The gripper of an autosampler is raised by a rack. This wheel stands between the rack and a belt-driven pinion. Datum: on its axle, with z along it.
- Axle: fixed steel pin, 3.03 mm. The wheel sits between a boss ending at z=−0.1 and a clip at z=11.75.
- Pinion: acetal, 20 teeth, module 0.5, 20°, 20 mm below the axle, z=0 to 5.3. There a flange begins, 13 mm across.
- Rack: acetal, module 0.5, upright, pitch line 15 mm in front of the axle, z=0 to 5 at its foot, narrowing to z=0.4 to 4.6 at its upper end. Travel 38 mm.
- Load: 25 N mm at the pinion.
- It works above the sample vials, so no oil or grease.
- Volume: 3,000 a year.

Both distances lead to the same wheel: a 30 mm pitch circle, so 60 teeth of module 0.5 and a ratio of 3:1. The full travel turns it by 38 / 15 = 2.5 rad, about 145°.

Pinion and rack are acetal, so I mould the wheel in PA6. Unlike plastics wear less on each other when dry.

The teeth are 4 mm wide, from z=0.5 to 4.5. The pinion overlaps them by at least 0.5 mm on each side, and its flange stays 0.8 mm away. The tapering rack just covers them at its upper end. The tooth force is 25 × 3 / 15 = 5 N, or about 6 MPa at the root.

The hub fills the axle from boss to clip, 11.6 mm. With 0.17 mm of play in the 3.2 mm bore the rim can tilt by 0.22 mm. A hub only 4 mm long would let it tilt by 0.64 mm, more than the pinion's overlap.

Recesses 1 mm deep on both faces leave a 2 mm web, close to the rim's 2.4 mm, so the moulding shrinks evenly.

The model, in build123d:

```python
"""Lift gear."""

from math import acos, cos, degrees, pi, radians, sin, tan
from build123d import *

CUT = Mode.SUBTRACT
DRAFT = 0.6
FINE_MODULE = 0.5
LIFT_GEAR_TEETH = 60
LIFT_GEAR_FACE = (0.5, 4.5)
HUB_L = 11.6


def polar(r, angle):
    return r * cos(radians(angle)), r * sin(radians(angle))


def outline(points, radius=0, grow=0):
    """A polygon, grown all round and with rounded corners."""
    with BuildSketch() as sketch:
        Polygon(*points, align=None)
        if grow:
            offset(amount=grow, kind=Kind.INTERSECTION)
        if radius:
            fillet(sketch.vertices(), radius)
    return sketch.sketch


def pad(sketch, z0, z1, angle=DRAFT, mode=Mode.ADD):
    """Extrudes a sketch from z0 to z1; its sides lean in by the draft angle."""
    solid = Solid.extrude(sketch.face(), (0, 0, z1 - z0))
    if angle:
        solid = solid.draft(solid.faces().sort_by(Axis.Z)[1:-1], Plane.XY, angle if z1 > z0 else -angle)
    return add(Pos(0, 0, z0) * solid, mode=mode)


def boss(d, z0, z1, angle=DRAFT, mode=Mode.ADD):
    """A round boss or cored hole, d across at z1 and wider by its draft at z0."""
    root = d / 2 + abs(z1 - z0) * tan(radians(angle))
    return turned([(0, z0), (root, z0), (d / 2, z1), (0, z1)], mode)


def turned(points, mode=Mode.ADD):
    """Revolves a profile of (radius, height) about Z."""
    return add(Solid.revolve(Plane.XZ * outline(points).face(), 360, Axis.Z), mode=mode)


def gear(module, teeth, tip=1, root=1.25, play=0.1):
    """A 20 degree involute wheel with a tooth on +X; tip, root and play are in modules."""
    pitch = module * teeth / 2
    base, top, foot = pitch * cos(radians(20)), pitch + tip * module, pitch - root * module

    def flank(r, side, k=0):
        roll = acos(min(base / r, 1))
        half = (pi / 2 - play) / teeth + tan(radians(20)) - radians(20) - tan(roll) + roll
        return polar(r, 360 * k / teeth + side * degrees(half))

    with BuildLine() as tooth:
        for side in (-1, 1):
            ThreePointArc(flank(max(base, foot), side), flank(pitch, side), flank(top, side))
            if base > foot:
                Line(flank(foot, side), flank(base, side))
        Line(flank(top, -1), flank(top, 1))
        Line(flank(foot, 1), flank(foot, -1, 1))
    return Face(Wire([place * edge for place in PolarLocations(0, teeth).local_locations for edge in tooth.edges()]))


with BuildPart() as wheel:
    pad(gear(FINE_MODULE, LIFT_GEAR_TEETH), *LIFT_GEAR_FACE, 0)
    for z, depth in zip(LIFT_GEAR_FACE, (1, -1)):
        boss(24, z, z + depth, 5, CUT)
    boss(7, 2, 0)
    boss(6.8, 2, HUB_L)
    Hole(1.6)

result = wheel.part
```
